Design the fixed hollow axle of a small rotary table. Heights count from the underside of its housing.

**Below:** the housing's floor is 3 mm thick with a Ø24 bore, and four countersunk M3 × 6 screws come up through it on a 16.5 mm radius, at 45° to the line of the dowels. The plate underneath carries two Ø3 dowels at ±8.75 mm that rise to z = 5; your part must stay clear of that plate.

**Around:** two 6804 bearings (20 × 32 × 7) sit at z = 7.5 to 14.5 and 20.5 to 27.5. Their inner rings must slide under a 75 N spring. A 1.2 mm thrust ring, the 2 mm spring and an M20 × 1 nut, 4 mm high, follow. The rotor turns from z = 7.5 up.

**Through and above:** a Ø11.99 post centres a second stage. A hub is clamped on top at z = 37.4 with 4 kN. A Ø3 × 18 pin crosses the post at z = 35.6, in line with the dowels, and sets the angle only.

Tilting load is up to 6 N·m. We build 200 a year.

Bearings and post have to share one axis, so journal, foot and bore are turned in one chucking from stainless 303, and the journal is ground last.

The Ø23.98 foot centres in the floor and ends 0.2 mm above the plate, so the housing stands on it and the spindle doesn't. A Ø39 flange, 3.5 mm thick, takes the four screws and stays 1 mm below the rotor. A Ø23 shoulder carries the lower inner ring and clears its outer ring.

The journal is Ø19.99, so the rings slide under the spring; its upper end carries the M20 × 1 thread. A grinding wheel can't reach into a sharp corner, so the journal meets the shoulder in a relief groove, 2 mm wide and 0.2 mm deep, which leaves the lower ring 5 mm of its 7 mm seat. The bore is Ø12 H7 for the post. At the Ø18 nose a 3.1 mm slot gives the cross pin 0.1 mm of play, so it clocks without disturbing the centring. The dowel holes are reamed 6 mm deep and end below the journal, where they would break out: they reach a radius of 10.26 mm, and the journal's is 9.995 mm.

Bending is mild: 6,000 N·mm / 634 mm³ = 9.5 MPa in the journal, at the groove.

The model, in build123d:

```python
"""Spindle."""

import math
from build123d import *

EDGE = 0.5
LEAD_IN = 0.3
FIT = 0.02  # a pilot is this much under its bore
SUNK = 0.2  # the spindle ends this far above the housing's underside, so that the housing alone stands on the plate
REAM_STOCK, REAM_SHORT = 0.1, 0.5  # a blind reamed hole is drilled this much smaller and deeper
DOWEL_D = 3
DOWEL_SPAN = 17.5
DOWEL_HOLE = 6
FLOOR = 3
MAIN_D = 20
MAIN_W = 7
JOURNAL_D = MAIN_D - 0.01  # g5: the inner rings slide under the wave spring
GROOVE_W, GROOVE_DEEP = 2, 0.2  # the grinding wheel runs out here, at the shoulder
FOOT_D, FLANGE_D, FLANGE_TOP, FLANGE_SCREW_R, SHOULDER_D = 24, 39, 6.5, 16.5, 23
BEARING_Z = 7.5
RIB_H = 6
BEARING_2_Z = BEARING_Z + MAIN_W + RIB_H
THRUST_Z = BEARING_2_Z + MAIN_W
THRUST_T = 1.2
WAVE_H = 2
NUT_Z = THRUST_Z + THRUST_T + WAVE_H
NUT_H = 4
NOSE_Z = NUT_Z + NUT_H + EDGE
NOSE_D = 18
GAP = 0.4
DIAL_TOP = 37
SPINDLE_H = DIAL_TOP + GAP
POST_D = 12
PIN_ROOM = 0.3
SLOT_Z = SPINDLE_H - DOWEL_D - 2 * PIN_ROOM
SLOT_W = DOWEL_D + 0.1  # the cross pin clocks the second stage and leaves the centring to the post; the housings are set flush before the hub is clamped


def chamfered(corners):
    """The points (r, z) of a turned section whose corners are (r, z) or (r, z, chamfer)."""
    points = []
    for k, (r, z, *c) in enumerate(corners):
        for other in (corners[k - 1], corners[(k + 1) % len(corners)]) if c else ():
            share = c[0] / math.dist((r, z), other[:2])
            points.append((r + (other[0] - r) * share, z + (other[1] - z) * share))
        points += [] if c else [(r, z)]
    return points


def section(corners):
    """The half section of a piece that is turned about Z."""
    with BuildSketch(Plane.XZ) as sketch:
        Polygon(*chamfered(corners), align=None)
    return sketch.sketch


def facing(normal, *points):
    """Places on a face that looks along normal."""
    return Locations(*[Plane(origin=p, z_dir=normal).location for p in points])


def reamed(d, depth):
    """A blind reamed hole."""
    CounterBoreHole((round(d, 1) - REAM_STOCK) / 2, d / 2, depth, depth + REAM_SHORT)


DOWN = (0, 0, -1)
ON_FOOT = (Align.CENTER, Align.CENTER, Align.MIN)
DOWELS = [(-DOWEL_SPAN / 2, 0), (DOWEL_SPAN / 2, 0)]
SPINDLE_SECTION = [(POST_D / 2, SUNK, EDGE), ((FOOT_D - FIT) / 2, SUNK, EDGE), ((FOOT_D - FIT) / 2, FLOOR), (FLANGE_D / 2, FLOOR), (FLANGE_D / 2, FLANGE_TOP, LEAD_IN),
                   (SHOULDER_D / 2, FLANGE_TOP), (SHOULDER_D / 2, BEARING_Z), (JOURNAL_D / 2 - GROOVE_DEEP, BEARING_Z), (JOURNAL_D / 2 - GROOVE_DEEP, BEARING_Z + GROOVE_W),
                   (JOURNAL_D / 2, BEARING_Z + GROOVE_W), (JOURNAL_D / 2, NOSE_Z, 0.7), (NOSE_D / 2, NOSE_Z),
                   (NOSE_D / 2, SPINDLE_H, LEAD_IN), (POST_D / 2, SPINDLE_H, EDGE)]

with BuildPart() as spindle:
    revolve(section(SPINDLE_SECTION), Axis.Z)
    with Locations((0, 0, SLOT_Z)):
        Box(FOOT_D, SLOT_W, SPINDLE_H, align=ON_FOOT, mode=Mode.SUBTRACT)
    with PolarLocations(FLANGE_SCREW_R, 4, 45):
        Hole(3 / 2)
    with facing(DOWN, *[(x, y, SUNK) for x, y in DOWELS]):
        reamed(DOWEL_D + FIT, DOWEL_HOLE)

result = spindle.part
```
